- Joins the neutral cables of supply and load, up to 200 A, and bonds them to a steel box.
- Datum: the bar's middle, on the box's inside back face; y along the bar, mm.
- Two cable lugs at y ±27, each 26 long. Each has a lip that runs along the edge of a tongue 26 wide. An M6 bolt with washer comes from behind, 5.5 high together.
- Two M6 screws into the box at y ±57, with washers 14 across.
- One M5 terminal screw from the front at y 0, for a 12 AWG wire.
- Tightening a lug turns it with 31 N m.
- Bolts and lugs go on before the bar enters the box.
- 20,000 a year.

The lugs' bolts come from behind, so the bar must bridge over them. It is a strip of copper 2.28 thick, stamped and bent to a flat-topped hat, then tinned. The bridge leaves 13 mm beneath, ample for bolt head and washer, and its feet lie flat on the box.

The width is 26 to suit the lugs' lips, so the plain strip has 59 mm², or 3.4 A/mm². At the tapped M5 hole in the middle only 21 × 2.28 = 48 mm² remains, or 4.2 A/mm². I accept that over a few millimetres between two large lugs. A collar 1.5 deep lengthens the thread there.

The bends start 1 mm beyond the lugs and leave the feet room for the washers. Inside radii are 1.9, about 0.8 of the thickness, which soft copper takes. The feet's screws are 114 apart, so 31 N m puts only 272 N sideways on each.

The model, in CadQuery:

```python
"""Neutral bar. z = 0 is the outside of the box's back; the feet lie on its inside face, at z = T."""

import cadquery as cq

SIDES = (-1, 1)
T = 1.52  # sheet
COLLAR_H = 1.5  # tapped collars
TONGUE = 26
BAR_T, BAR_R = 2.28, 1.9
NEUTRAL_TOP = 17
NEUTRAL_LUG = 27
BOND_Y = 57

leg = NEUTRAL_LUG + 17  # middle of the upright legs
end = BOND_Y + 9
over = [(leg + BAR_T / 2, NEUTRAL_TOP), (leg + BAR_T / 2, T + BAR_T), (end, T + BAR_T)]
under = [(end, T), (leg - BAR_T / 2, T), (leg - BAR_T / 2, NEUTRAL_TOP - BAR_T)]
half = over + under

bar = (
    cq.Workplane("YZ")
    .polyline(half + [(-y, z) for y, z in half[::-1]])
    .close()
    .extrude(TONGUE / 2, both=True)
)

# inside of the bends, then outside
bar = (
    bar.edges("|X")
    .filter(lambda e: abs(e.Center().y) < BOND_Y and T + 1 < e.Center().z < NEUTRAL_TOP - 1)
    .fillet(BAR_R)
)
bar = (
    bar.edges("|X")
    .filter(lambda e: abs(e.Center().y) < BOND_Y and not T + 0.01 < e.Center().z < NEUTRAL_TOP - 0.01)
    .fillet(BAR_R + BAR_T)
)

collar = (
    cq.Workplane("XY", origin=(0, 0, NEUTRAL_TOP - BAR_T))
    .circle((5 + BAR_T) / 2)
    .extrude(-COLLAR_H)
)

top = cq.Workplane("XY", origin=(0, 0, NEUTRAL_TOP))
result = (
    bar.union(collar)
    .copyWorkplane(top)
    .pushPoints([(0, s * y) for s in SIDES for y in (NEUTRAL_LUG, BOND_Y)])
    .hole(2 * 3.3)
    .copyWorkplane(top)
    .hole(5)
)
```
